Some guide wheels of a garden robot must be set against their rail after assembly, to take up at least 0.8 mm of play, and this part sits between the carriage plate and such a wheel. The 5 mm plate has a 7.1 mm hole; the wheel turns on an M5 screw that clamps everything at 3 kN, and its bearing's inner ring, 8.5 mm across, must stand 6 mm from the plate, with the wheel's own face 0.4 mm farther off. It is set with hand tools while the wheel is in place, lives in rain and soil dust, and is needed 5,000 times a year.

A hole set 0.5 mm off centre moves the axle by 1 mm over half a turn, which covers the play.

The part is turned from 10 mm hexagon bar, so the spanner's flats come with the stock. The hexagon is 5 mm long and ends in a round nose of 8 mm, 1 mm long. The nose rests on the bearing's inner ring, where the full hexagon would stand close over its seal. As the nose is centred on the hexagon and not on the bore, on one side it reaches 4 + 0.5 = 4.5 mm from the axle, 0.25 mm past the ring's edge; the seal lies 0.3 mm behind the ring's face, so the nose does not touch it.

A spigot of 7.05 mm, 2.5 mm long, turns in the plate's hole. With a 5.1 mm bore off centre, its thinnest wall is 3.525 - 2.55 - 0.5 = 0.475 mm. That is why I take stainless 303: it is strong at this thickness, turns cleanly and does not rust. The clamping force does not pass through the spigot. It presses hardest on the nose's end, where about 23.3 mm² bear on the ring, beside the bore's lead-in and without the part that overhangs: 129 MPa, about half of this steel's yield strength.

The part in CadQuery (millimetres):

```python
"""Eccentric spacer."""

import math

import cadquery as cq

AXLE_HOLE = 5.1
LEAD_IN = 0.3
SPACER_D = 8
SPACER_L = 6
ECCENTRIC_AF, ECCENTRIC_SPIGOT, ECCENTRIC_SPIGOT_L, ECCENTRIC_NOSE_L, ECCENTRIC_LEAD, THROW = 10, 7.05, 2.5, 1, 0.2, 0.5


def make_eccentric_spacer():
    nose = cq.Workplane("XY").circle(SPACER_D / 2).extrude(SPACER_L)
    spigot = cq.Workplane("XY").circle(ECCENTRIC_SPIGOT / 2).extrude(-ECCENTRIC_SPIGOT_L)
    return (
        cq.Workplane("XY")
        .polygon(6, ECCENTRIC_AF / math.cos(math.pi / 6))
        .extrude(SPACER_L - ECCENTRIC_NOSE_L)
        .union(nose)
        .union(spigot)
        .faces("<Z")
        .edges()
        .chamfer(ECCENTRIC_LEAD)
        .faces(">Z")
        .workplane(origin=(THROW, 0, SPACER_L))
        .cskHole(AXLE_HOLE, AXLE_HOLE + 2 * LEAD_IN, 90)
    )


result = make_eccentric_spacer()
```
